- Lies between screw heads and a soft aluminium casting, inside the elbow joint of a robot arm.
- Datum: the joint's axis and a dowel 23 mm from it.
- Eight M4 screws on a 46 mm circle, the first 22.5° from the dowel, hold the casting's 7 mm wall to a reducer. Each is tightened to about 6.5 kN.
- The casting must not be crushed under the 7 mm heads, over its 4.5 mm holes.
- The 4 mm dowel sits in an open hole of that wall, and must not be able to work out.
- A small cable bracket is fixed at the centre by two M4 screws, 7 mm from the axis, on a line at 45° to the dowel's.
- The machined face is 58 mm across.
- One per arm, 400 arms a year.

Directly under a 7 mm head, over a 4.5 mm hole, only 22.6 mm² of aluminium would carry 6.5 kN: about 290 MPa, too much for the casting. A steel layer spreads it.

With 2 mm of steel the load widens to about 10 mm across, or 63 mm², and the pressure falls to some 105 MPa. One piece under all eight screws is easier to place deep in a joint than eight washers, and its metal between two holes covers the dowel.

The diameter is 56 mm, which leaves 5 mm outside the screw circle and stays on the 58 mm face. I leave the centre closed, because the cable bracket needs a seat there; two more 4.5 mm holes let its screws through.

DC01 sheet, cut by laser and zinc plated, needs no machining.

The part in CadQuery (millimetres):

```python
"""Clamp disc."""

import math
import cadquery as cq

CLEAR = {3: 3.4, 4: 4.5, 5: 5.5, 6: 6.6, 8: 9}
OUT_PCD, OUT_N, OUT_M = 46, 8, 4
CLAMP_T = 2
BRACKET_HOLES = 14
ELBOW_BRACKET = 45


def polar(r, angle, centre=(0, 0)):
    return centre[0] + r * math.cos(math.radians(angle)), centre[1] + r * math.sin(math.radians(angle))


def bolt_circle(pcd, n, start=0):
    return [polar(pcd / 2, start + 360 * k / n) for k in range(n)]


def bracket_screws(at, angle):
    """The two screws of a harness bracket whose leg lies at that angle from them."""
    return [polar(BRACKET_HOLES / 2, angle + s, at) for s in (-90, 90)]


output_screws = bolt_circle(OUT_PCD, OUT_N, 180 / OUT_N)

result = (
    cq.Workplane("XY")
    .circle((OUT_PCD + 10) / 2)
    .pushPoints(output_screws + bracket_screws((0, 0), -ELBOW_BRACKET))
    .circle(CLEAR[OUT_M] / 2)
    .extrude(CLAMP_T)
)
```
